We need 3,000 cylinder housings a year for a valve actuator in which two opposed pistons, sealed for an 83 mm bore, turn a vertical pinion for a million cycles on air of up to 8 bar. From the point where bore and pinion axes cross, the end caps seal at 72 mm each way, each with four M6 screws on a 72 mm square reaching 30 mm in; the valve's F07 flange (four M8 on 70 mm) meets it 55 mm below, a bracket (four M5, 80 x 30 mm) 53 mm above, and a NAMUR solenoid valve 59 mm to the front, centred 21 mm down. That valve's port A feeds the space between the pistons and port B both caps, 40 mm to the front and 25.5 mm down; the pinion's journals suit bores of 38 mm below and 20 mm above, its 27 mm thrust washer bears on a face inside, 42 mm up, and two M8 stop screws, 15 mm either side and 32 mm up, enter from the front and pass on up to 4.5 kN in hosed, dusty surroundings. Each cap holds compressed springs. With the valve stuck open, which its stop screw can set as far as 95 degrees, the cap must back off 29.4 mm before a tie takes their force, and its screws must hold it until then.

Bore, mounting faces and the air passage to both caps all run the full length, so one extruded section in 6063-T6 gives them together. It is sawn to 144 mm, bored and drilled. Bare 6063 is too soft for seals and bearings to run on for a million cycles, so the housing is hard-anodised after machining, 25 microns thick. Half of the layer grows out of the metal, so the bores are machined 0.025 mm over size and the metric threads are cut with taps 0.05 mm over size.

The back wall is 5.5 mm. At 8 bar its hoop stress is only 0.8 x 83 / (2 x 5.5) = 6 MPa. The section is thicker where threads need depth: the M8 and M5 holes at bottom and top are blind and stay out of the pressurised bore.

The 4 mm gallery lies 3.9 mm outside the bore. Port B is drilled into it. Port A's drilling sits 3 mm above the port's centre, which leaves 3 mm of metal between it and the gallery.

With cap screws that reach 30 mm in, only 30 - 29.4 = 0.6 mm is left when the tie takes the springs, less than one turn of thread and mostly the screw's chamfered tip, so the cap could fly off. The caps' designer is therefore asked for screws 5 mm longer, threaded over all of the 35 mm that they then reach in. The cap threads are 36.5 mm deep to suit, so that 35 - 29.4 = 5.6 mm still holds. Chamfers of 30 degrees ease the O-rings into the main bore and both pinion bores, and a recess round each stop screw takes a seal.

CAD program (FreeCAD, mm):

```python
"""Housing, hard-anodised after machining; its sizes are over the layer."""

import math
import FreeCAD as App
import Part
from FreeCAD import Vector

G14 = 13.16  # pipe thread G1/4
PITCH = {5: 0.8, 6: 1, 8: 1.25, G14: 1.337}
CORE = {d: round((d - p) * 20) / 20 for d, p in PITCH.items()}  # tap drills
LEAD_IN, BORE_LEAD, SEAL_LEAD = 30, 1.5, 1  # chamfers of sealing bores: angle, length on the cylinder and on the others


def corners(x, y):
    return [(x, y), (-x, y), (-x, -y), (x, -y)]


F07 = corners(35 * math.cos(math.radians(45)), 35 * math.sin(math.radians(45)))
BORE, HOUSING_L, HOUSING_TOP, HOUSING_BOTTOM, BACK_R = 83, 144, 53, 55, 47
SIDE_Y, PAD_Y, PAD_Z = 48, 59, -21
SECTION = [(27, HOUSING_TOP, 1), (-27, HOUSING_TOP, 1), (-27, 46, 1), (-SIDE_Y, 43, 1.5), (-SIDE_Y, 4, 1), (-PAD_Y, 1, 1.5), (-PAD_Y, -44, 1.5), (-35, -46, 1),
           (-35, -HOUSING_BOTTOM, 1), (35, -HOUSING_BOTTOM, 1), (35, -46, 1), (44, -44, 6), (44, 44, 7), (27, 46, 1)]  # y, z, radius
# each placement has its z axis pointing out of the metal
TOP = App.Placement(Vector(0, 0, HOUSING_TOP), App.Rotation())
BOTTOM = App.Placement(Vector(0, 0, -HOUSING_BOTTOM), App.Rotation(Vector(1, 0, 0), 180))
SPOT = App.Placement(Vector(0, 0, 42), App.Rotation(Vector(1, 0, 0), 180))
PAD = App.Placement(Vector(0, -PAD_Y, PAD_Z), App.Rotation(Vector(1, 0, 0), 90))
SIDE = App.Placement(Vector(0, -SIDE_Y, PAD_Z), App.Rotation(Vector(1, 0, 0), 90))
ENDS = [App.Placement(Vector(s * HOUSING_L / 2, 0, 0), App.Rotation(Vector(0, 1, 0), s * 90)) for s in (1, -1)]
CAP_SCREWS, CAP_THREAD, F07_THREAD = corners(36, 36), 36.5, 14  # the cap screws, 35 mm in, let the springs out onto their tie even with the valve stuck open
TOP_SCREWS, M5_THREAD = corners(40, 15), 9.5  # VDI/VDE 3845, 80 x 30
NAMUR_SCREWS, NAMUR_PORTS, PORT_THREAD = corners(12, 16), [(-12, 0), (12, 0)], 12.5  # NAMUR pad, ports A and B
GALLERY = (-40, -25.5)
GALLERY_D = 4
PORT_LINKS = [((-12, 3), 5, 24), ((12, -3.8), 4, 20.5)]  # on the pad: place, diameter, depth
STOP_X = 15
STOP_Z = 32
STOP_THREAD = 31
STOP_SEAL = (11.2, 1.4)
STOPS = [(s * STOP_X, STOP_Z - PAD_Z) for s in (1, -1)]
LOWER_BORE, UPPER_BORE, SPOT_D = 38, 20, 30


def holes(plane, places, d, depth):
    inward = plane.Rotation.multVec(Vector(0, 0, -1))
    return [Part.makeCylinder(d / 2, depth, plane.multVec(Vector(x, y, 0)), inward) for x, y in places]


def drill_depth(d, thread):
    return round(thread + 1.5 * PITCH[d] + 0.05, 1)


def tapped(plane, places, d, thread):
    return holes(plane, places, d, thread) + holes(plane, places, CORE[d], drill_depth(d, thread))


def lead_in(plane, d, length):
    """Eases an O-ring into the mouth of its bore."""
    inward = plane.Rotation.multVec(Vector(0, 0, -1))
    return Part.makeCone(d / 2 + length * math.tan(math.radians(LEAD_IN)), d / 2, length, plane.Base, inward)


def arc(centre, start, end):
    """Start, middle and end of the shorter arc about the centre."""
    a, b = start - centre, end - centre
    return start, centre + (a + b).normalize() * a.Length, end


def rounded(before, corner, after, r):
    a = (before - corner).normalize()
    b = (after - corner).normalize()
    half = a.getAngle(b) / 2
    centre = corner + (a + b).normalize() * (r / math.sin(half))
    length = r / math.tan(half)
    return arc(centre, corner + a * length, corner + b * length)


def housing_section():
    points = [Vector(0, y, z) for y, z, r in SECTION]
    arcs = [rounded(points[i - 1], points[i], points[(i + 1) % len(points)], SECTION[i][2])
            for i in range(len(points))]

    # the round back stands out of the flat one, with a fillet on both sides
    flat, r = SECTION[-2][0], 8
    z = math.sqrt((BACK_R + r) ** 2 - (flat + r) ** 2)
    low, high = Vector(0, flat + r, -z), Vector(0, flat + r, z)
    low_end = low * (BACK_R / (BACK_R + r))
    high_end = high * (BACK_R / (BACK_R + r))
    arcs[-2:-2] = [arc(low, Vector(0, flat, -z), low_end),
                   arc(Vector(0, 0, 0), low_end, high_end),
                   arc(high, high_end, Vector(0, flat, z))]

    edges = []
    for i, (start, middle, end) in enumerate(arcs):
        previous = arcs[i - 1][2]
        if not previous.isEqual(start, 1e-6):
            edges.append(Part.LineSegment(previous, start).toShape())
        edges.append(Part.Arc(start, middle, end).toShape())
    return Part.Face(Part.Wire(edges))


part = housing_section().extrude(Vector(HOUSING_L, 0, 0))
part.translate(Vector(-HOUSING_L / 2, 0, 0))
part = part.cut(Part.makeCylinder(BORE / 2, HOUSING_L, Vector(-HOUSING_L / 2, 0, 0), Vector(1, 0, 0)))
part = part.cut(Part.makeCylinder(GALLERY_D / 2, HOUSING_L, Vector(-HOUSING_L / 2, *GALLERY), Vector(1, 0, 0)))
for end in ENDS:
    part = part.cut(tapped(end, CAP_SCREWS, 6, CAP_THREAD))
    part = part.cut(lead_in(end, BORE, BORE_LEAD))
part = part.cut(holes(BOTTOM, [(0, 0)], LOWER_BORE, HOUSING_BOTTOM))
part = part.cut(holes(BOTTOM, [(0, 0)], SPOT_D, HOUSING_BOTTOM + SPOT.Base.z))
part = part.cut(holes(TOP, [(0, 0)], UPPER_BORE, HOUSING_TOP))
part = part.cut(lead_in(BOTTOM, LOWER_BORE, SEAL_LEAD))
part = part.cut(lead_in(SPOT, UPPER_BORE, SEAL_LEAD))
part = part.cut(tapped(BOTTOM, F07, 8, F07_THREAD))
part = part.cut(tapped(TOP, TOP_SCREWS, 5, M5_THREAD))
part = part.cut(tapped(PAD, NAMUR_SCREWS, 5, M5_THREAD))
part = part.cut(tapped(PAD, NAMUR_PORTS, G14, PORT_THREAD))
for place, d, depth in PORT_LINKS:
    part = part.cut(holes(PAD, [place], d, depth))
part = part.cut(holes(SIDE, STOPS, 8, STOP_THREAD))
part = part.cut(holes(SIDE, STOPS, *STOP_SEAL))

result = part.removeSplitter()
Part.show(result)
```
